- Carries the push of a firing button through a hollow rod and spreads the fingers of a catch.
- Datum: a step inside the catch, where its bore narrows from 3.5 to 2.5 mm. The pin pushes on this step's edge.
- Catch: four fingers rooted 12.3 mm behind the datum, parted by 0.8 mm slits. At the datum each must move out at least 0.2 mm.
- The held barb's tip is 2.6 mm ahead and must not be touched.
- Hollow rod: 2.2 mm bore, front end 14.2 mm behind the datum; it must stop the pin's return.
- Button: underside 81.2 mm behind, tapped M1.6, 5 mm deep; travel 2 mm.
- The pin must be held from turning while the button goes on, with the catch already fitted.
- Push about 6 N, dry.
- 3,000 per year.

The cone slides on hardened fingers at every shot, so the pin is 420 stainless, turned, hardened and ground.

The cone widens from 1.7 to 3.4 mm over 2.3 mm, about 20° a side. It meets the 2.5 mm edge after 1.1 mm. At 2 mm of travel it is 3.18 mm across there, so each finger has moved 0.34 mm against the 0.2 mm needed, and the tip is still 0.6 mm short of the barb.

The 3.4 mm head is guided by the catch's 3.5 mm bore. Its rear shoulder, 14.2 mm back, rests under the rod's end. From there a 2 mm shank runs through the rod to the M1.6 thread. A 0.8 mm cross hole, 9 mm from the tip, lies within the catch's slits: a wire through both stops the pin turning while the button is screwed on.

The model, in CadQuery:

```python
"""Release pin."""

import cadquery as cq

PIN_THREAD = (1.6, 0.35)
RELIEF_W, RELIEF_DEPTH = 1.1, 0.65  # the depth counts in pitches
EDGE = 0.3
COCKED = 26
NOSE_L = 56.7
BALL_OUT = 1.8
BODY_L = 20.3
FLANGE_L = 0.6
NECK_L = 4.4
CATCH_L = 25
HOOK_L = 1.2
CHAMBER_L = 4.5
ROD_STUD = 5.1
PIN_D, PIN_HEAD_D, CONE_TIP, CONE_L, PIN_STUD, TOMMY_D, TOMMY_AT = 2, 3.4, 1.7, 2.3, 4, 0.8, 9
SLEEVE_L = 62
SLEEVE_Z = 132.5
CAP_HEAD = 4
CAP_STUD = 6
CAP_GUIDE = 8.2
BUTTON_IN = 3
BODY_Z = BALL_OUT + NOSE_L
PLUG_Z = BODY_Z + BODY_L
CATCH_Z = PLUG_Z + FLANGE_L + NECK_L + COCKED - HOOK_L
ROD_Z = CATCH_Z + CATCH_L
CAP_L = CAP_GUIDE + CAP_STUD + CAP_HEAD
CAP_Z = SLEEVE_Z + SLEEVE_L + CAP_HEAD - CAP_L
BUTTON_Z = CAP_Z + CAP_L - BUTTON_IN
PIN_Z = CATCH_Z + HOOK_L + CHAMBER_L
PIN_HEAD_L, PIN_L = ROD_Z - ROD_STUD - PIN_Z, BUTTON_Z - PIN_Z


def relief_d(thread):
    return thread[0] - 2 * RELIEF_DEPTH * thread[1]


def stud(thread, shoulder, tip, lead=EDGE):
    """An outside thread with a relief at its shoulder and a chamfer at its tip."""
    relief = cq.Workplane("XY", origin=(0, 0, shoulder)).circle(relief_d(thread) / 2).extrude(RELIEF_W)
    start = shoulder + RELIEF_W
    return (
        cq.Workplane("XY", origin=(0, 0, start))
        .circle(thread[0] / 2)
        .extrude(tip - start)
        .faces(">Z")
        .edges()
        .chamfer(lead)
        .union(relief)
    )


pin = (
    cq.Workplane("XZ")
    .polyline([
        (0, 0),
        (CONE_TIP / 2, 0),
        (PIN_HEAD_D / 2, CONE_L),
        (PIN_HEAD_D / 2, PIN_HEAD_L),
        (PIN_D / 2, PIN_HEAD_L),
        (PIN_D / 2, PIN_L),
        (0, PIN_L),
    ])
    .close()
    .revolve(360, (0, 0, 0), (0, 1, 0))
    .union(stud(PIN_THREAD, PIN_L, PIN_L + PIN_STUD))
)

# a wire through the catch's slit holds it while the button is screwed on
tommy = cq.Workplane("YZ", origin=(-PIN_HEAD_D, 0, TOMMY_AT)).circle(TOMMY_D / 2).extrude(2 * PIN_HEAD_D)
pin = pin.cut(tommy)

result = pin
```
